- **Job:** core of an indoor gland for armoured cable. It carries the armour's pull and earth current into an enclosure wall.
- **Datum:** the wall's outer face, z = 0, plus toward the cable.
- **Wall side:** M32 x 1.5, 10 mm long, no undercut, through holes up to 32.5 mm. A nut clamps from inside.
- **Cable:** inner sheath up to 26.2 mm; bore 26.3 to 26.8 mm by standard. Steel wires of 1.6 or 2.0 mm are splayed over this part.
- **Clamping nut, fully home without cable:** front face at z = 6.0; M39 x 1.5 inside (core 37.4 mm) to z = 14.0, with run-out at its end; then a smooth taper, 25° a side, from 37.3 mm to 34 mm at z = 17.5; outer end at z = 22.2. It must cover this part and stop on either wire size.
- **Loads:** 26.5 kN squeeze on the wires at proof torque; 4.4 kN pull; 4 kA for 1 s.
- **Tools:** spanner set to 42.4 mm; the cable must not twist.
- **Number:** 100,000 a year, dry indoors.

The wires need a cone parallel to the nut's taper, so it has 25° a side. Its foot is 33 mm: there 2.0 mm wires reach 36.6 mm and clear the nut's 37.4 mm core. A 1.2 mm step stops their ends, and a diamond knurl 0.3 mm deep is there to keep them still while the nut turns. The nose leads them on and backs the cone against crushing.

Behind the step, a seat from 37 to 35.4 mm meets the empty nut's taper. That leaves 1.1 mm over the cone, less than either wire. A 0.6 mm land keeps the M39 thread out of the nut's run-out.

The hexagon flange, 4.4 mm thick, takes the spanner and bears on the wall. The bore is 26.4 mm, chamfered at both ends.

Brass CW617N carries the current bare. Hot stamping gives the flange, with 3° draft, and saves most of the chips that bar would make. Turning from each end then cuts threads, seat and cone, with a 2 mm relief at the flange for the threading tool.

The model, in build123d:

```python
"""Body."""

from math import cos, pi, radians, sqrt, tan
from build123d import *

THREAD_LEAD = 1  # chamfer at the start of an outside thread
ACROSS_FLATS = 42.4  # of the flange, at the parting of the dies
CORNER_D = 48  # over the blunted corners of the flange
DRAFT = 3
ENTRY_D = 32  # IEC 60423 M32 x 1.5, without undercut as BS 6121-1:1989 asks
ENTRY_L = 10
BORE_D = 26.4  # BS 6121-1:1989: 26.3 to 26.8, for an inner sheath up to 26.2
MOUTH_CHAMFER = 0.5
FLANGE_L = 4.4
REAR_D = 39  # M39 x 1.5
REAR_L = 9.3  # from the flange, with its relief
RELIEF_L = 2
LAND_L = 0.6  # keeps the thread clear of the run-out in the nut
WIRE_STOP_D = 35.4  # ledge for the wires' ends; the nut's taper closes over it
FOOT_D = 33  # of the armour cone; 2.0 wires lie 0.4 inside the nut's thread
CONE_L = 3.5
CONE_ANGLE = 25  # a side, on the cone and in the nut; steep, to keep the bursting force low
NOSE_L = 2.5  # leads the wires onto the cone, and backs it against crushing
TIP_D = 28.6
TIP_CHAMFER = 0.3
KNURL_PITCH = 1.2  # DIN 82 RGE
KNURL_ANGLE = 30
KNURL_DEPTH = 0.3
KNURL_W = 3


def rise(run, angle):
    return run * tan(radians(angle))


def taper_l(large_d, small_d):
    return (large_d - small_d) / 2 / tan(radians(CONE_ANGLE))


SEAT_D = REAR_D - 2 * THREAD_LEAD
NOSE_D = FOOT_D - 2 * rise(CONE_L, CONE_ANGLE)
RELIEF_Z = FLANGE_L + RELIEF_L
REAR_Z = FLANGE_L + REAR_L
SEAT_Z = REAR_Z + LAND_L
FOOT_Z = SEAT_Z + taper_l(SEAT_D, WIRE_STOP_D)
NOSE_Z = FOOT_Z + CONE_L
TIP_Z = NOSE_Z + NOSE_L
KNURL_D, KNURL_Z = (FOOT_D + NOSE_D) / 2, FOOT_Z + CONE_L / 2


def hexagon(corner_d):
    with BuildSketch() as outline:
        RegularPolygon(ACROSS_FLATS / 2, 6, major_radius=False)
        Circle(corner_d / 2, mode=Mode.INTERSECT)
    return outline.sketch


def rims(part, d):
    """The circular edges of diameter d, lowest first."""
    circles = part.edges().filter_by(GeomType.CIRCLE)
    return circles.filter_by(lambda edge: abs(2 * edge.radius - d) < 0.01).sort_by(Axis.Z)


with BuildPart() as body:
    # Spanner flange
    extrude(hexagon(CORNER_D), FLANGE_L, taper=DRAFT)
    # Entry thread
    with BuildSketch():
        Circle(ENTRY_D / 2)
    extrude(amount=-ENTRY_L)
    chamfer(rims(body, ENTRY_D)[0], THREAD_LEAD)
    # Relief, rear thread, seat of the empty nut, wire stop, armour cone and nose
    with BuildSketch(Plane.XZ):
        Polygon((0, FLANGE_L), (SEAT_D / 2, FLANGE_L), (SEAT_D / 2, RELIEF_Z),
                (REAR_D / 2, RELIEF_Z), (REAR_D / 2, REAR_Z - THREAD_LEAD), (SEAT_D / 2, REAR_Z),
                (SEAT_D / 2, SEAT_Z), (WIRE_STOP_D / 2, FOOT_Z), (FOOT_D / 2, FOOT_Z),
                (NOSE_D / 2, NOSE_Z), (TIP_D / 2, TIP_Z), (0, TIP_Z), align=None)
    revolve(axis=Axis.Z)
    # Cable bore, with no edge left to cut the inner sheath
    Hole(BORE_D / 2)
    chamfer(rims(body, BORE_D)[0], MOUTH_CHAMFER)
    chamfer(rims(body, BORE_D)[-1], TIP_CHAMFER)
    # Diamond knurl: the wires bed into it, and stay still while the nut turns on them
    tooth = Pos(KNURL_D / 2, 0, KNURL_Z) * Rot(Y=-CONE_ANGLE)
    side, length = KNURL_DEPTH * sqrt(2), KNURL_W / cos(radians(KNURL_ANGLE))
    for slant in (KNURL_ANGLE, -KNURL_ANGLE):
        with PolarLocations(0, round(pi * KNURL_D / KNURL_PITCH)), Locations(tooth * Rot(X=slant)):
            Box(side, side, length, rotation=(0, 0, 45), mode=Mode.SUBTRACT)

result = body.part
```
